This piece is the lower half of the suction fan's chamber in a robot vacuum, and it holds the fan motor. Datum: fan axis, floor z = 0, the robot's front +y, mm.

Requirements:
- Motor: can Ø24.4, hanging with its front face at z = 23; bearing boss Ø6; two M2 screws 17 apart along x; 4 mN m at stall.
- Impeller: Ø54, underside at z = 21.2, turning anticlockwise from above at 9,000 rpm. It is hollow over the motor: at radius 13.9 its underside is at z = 25.5.
- Cover: closes the chamber at z = 28.2 and copies its outline; it has Ø2.3 holes for location at (36.5, 0) and (-42.5, 0).
- Air leaves to the rear at y = -45.
- Posts Ø5.2 end at z = 26.7, at (31, 26), (-33, 26), (29.5, -24) and (-36.5, -27). Screws 2.3 x 8 pass through cover and housing into them.
- 200,000 a year.

The air leaves the impeller all round and has to be gathered towards one outlet. The chamber is therefore a scroll of four arcs, with radii of 30, 33, 36 and 39 mm growing in the direction of rotation. The impeller keeps about 2 mm from the wall where the scroll begins, and more elsewhere.

The motor sits in a cup that rises into the chamber, inside the impeller's hollow. That saves height. The cup's roof is 1.5 mm thick with its top at 24.5 mm, about 1 mm under the impeller. A 6.15 mm hole centres the motor by its boss.

Injection-moulded ABS gives the scroll, cup, ears and two locating pegs in one straight pull, with 1.5 mm walls. The outlet's end leans 4 degrees so that the mould halves can shut on it.

Two of the four ears have 5.7 mm sockets that drop over the posts and place the fan. The other two only take screws, so small errors between the posts don't strain the housing.

The part in CadQuery (millimetres):

```python
"""Fan housing."""

import math
import cadquery as cq

THIN = 1.5  # inner mouldings
DRAFT = 1
SHUT_OFF = 4
CLEAR_D = 2.8
SOCKET_D = 5.7
SOCKET_H = 1.2
PEG_D = 2
EAR_W, LUG_W = 8.4, 5
FAN_Z = 19
FAN_SPLIT_Z = 28.2
FAN_MOTOR_Z = 23
SPIRAL_R, SPIRAL_STEP, SPIRAL_TURN, OUTLET_Y, TONGUE_HEADING = 30, 3, (-75, 215), -45, -50
FAN_EARS = [(31, 26), (-33, 26), (29.5, -24), (-36.5, -27)]  # from the fan's axis
FAN_PEGS = [(36.5, 0), (-42.5, 0)]
MOTOR_300 = (24.4, 12.3)
MOTOR_300_HOLES = 17


def polar(r, angle, centre=(0, 0)):
    return centre[0] + r * math.cos(math.radians(angle)), centre[1] + r * math.sin(math.radians(angle))


def lean(height, angle=DRAFT):
    return abs(height) * math.tan(math.radians(angle))


def bearing(a, b):
    return math.degrees(math.atan2(b[1] - a[1], b[0] - a[0]))


def level(z):
    return cq.Workplane("XY", origin=(0, 0, z))


def turned(*profile, at=((0, 0),)):
    """A profile of (radius, height) corners, revolved about z, at each of the places."""
    body = cq.Workplane("XZ").polyline(profile).close().revolve(360, (0, 0), (0, 1)).val()
    return cq.Workplane("XY").pushPoints(at).eachpoint(lambda loc: body.moved(loc))


def pin(d, z0, z1, angle=0):
    """A round of diameter d at height z0, which widens by the draft angle on its way to z1."""
    return turned((0, z0), (d / 2, z0), (d / 2 + lean(z1 - z0, angle), z1), (0, z1))


def bore(d, mouth, end, chamfer_size=0.3, at=((0, 0),)):
    """A hole with a lead-in at its mouth."""
    step = math.copysign(chamfer_size, end - mouth)
    return turned((0, mouth), (d / 2 + chamfer_size, mouth), (d / 2, mouth + step), (d / 2, end), (0, end), at=at)


def peg(foot, top, d=PEG_D, at=((0, 0),)):
    return turned((0, foot), (d / 2, foot), (d / 2, top - 0.3), (d / 2 - 0.3, top), (0, top), at=at)


def ears(places, inward, width):
    """Round-ended tongues, each from its root out to its hole."""
    body = level(FAN_SPLIT_Z)
    for hole in places:
        angle = bearing((0, 0), hole)
        middle = polar(math.hypot(*hole) - inward / 2, angle)
        body = body.union(level(FAN_SPLIT_Z).pushPoints([middle]).slot2D(inward + width, width, angle).extrude(-THIN))
    return body


def spiral_outline(grow=0):
    """The fan's scroll: four arcs about the corners of a small square, then the outlet."""
    h = SPIRAL_STEP / 2
    centres, turns = [(h, h), (-h, h), (-h, -h), (h, -h)], [SPIRAL_TURN[0], 0, 90, 180, SPIRAL_TURN[1]]
    radii = [SPIRAL_R + k * SPIRAL_STEP for k in range(4)]
    tongue, end = polar(radii[0], turns[0], centres[0]), polar(radii[3], turns[4], centres[3])
    run = lambda p, heading: polar((OUTLET_Y - 12 - p[1]) / math.sin(math.radians(heading)), heading, p)
    path = level(FAN_SPLIT_Z).moveTo(*tongue)
    for centre, radius, a, b in zip(centres, radii, turns, turns[1:]):
        path = path.threePointArc(polar(radius, (a + b) / 2, centre), polar(radius, b, centre))
    path = path.lineTo(*run(end, turns[4] + 90)).lineTo(*run(tongue, TONGUE_HEADING)).close()
    corner = path.vertices(cq.selectors.NearestToPointSelector((*tongue, FAN_SPLIT_Z))).vals()
    outline = path.val().fillet2D(THIN + 0.5, corner)
    if grow:
        outline = outline.offset2D(grow, "intersection")[0]
    return level(FAN_SPLIT_Z).newObject([outline]).toPending()


under_ear = FAN_SPLIT_Z - THIN
depth = FAN_SPLIT_Z - FAN_Z

# Half of the scroll, from the split to FAN_Z, with its ears and lugs
housing = (
    spiral_outline(THIN).extrude(-depth, taper=DRAFT)
    .union(ears(FAN_EARS, 8, EAR_W))
    .union(ears(FAN_PEGS, 5, LUG_W))
    .cut(spiral_outline().extrude(-(depth - THIN), taper=DRAFT))
    .intersect(level(FAN_SPLIT_Z).center(0, OUTLET_Y + 100).rect(200, 200).extrude(-depth, taper=SHUT_OFF))
    .cut(level(under_ear).pushPoints(FAN_EARS).circle(CLEAR_D / 2).extrude(THIN))
)

housing = (
    housing
    .union(pin(MOTOR_300[0] + 0.4 + 2 * THIN, FAN_MOTOR_Z + THIN, FAN_Z + 1, DRAFT))  # cup over the motor
    .cut(pin(MOTOR_300[0] + 0.4, FAN_MOTOR_Z, FAN_Z, DRAFT))
    .cut(bore(6.15, FAN_MOTOR_Z, FAN_MOTOR_Z + THIN))
    .cut(
        level(FAN_MOTOR_Z)
        .pushPoints([(-MOTOR_300_HOLES / 2, 0), (MOTOR_300_HOLES / 2, 0)])
        .circle(2.4 / 2)
        .extrude(THIN)
    )
    .union(peg(FAN_SPLIT_Z, FAN_SPLIT_Z + 2.5, at=FAN_PEGS))
)

# sockets that place it on two of the posts
housing = (
    housing
    .union(level(under_ear).pushPoints(FAN_EARS[1::2]).circle((EAR_W - 0.4) / 2).extrude(-SOCKET_H))
    .cut(bore(SOCKET_D, under_ear - SOCKET_H, under_ear, at=FAN_EARS[1::2]))
)

result = housing
```
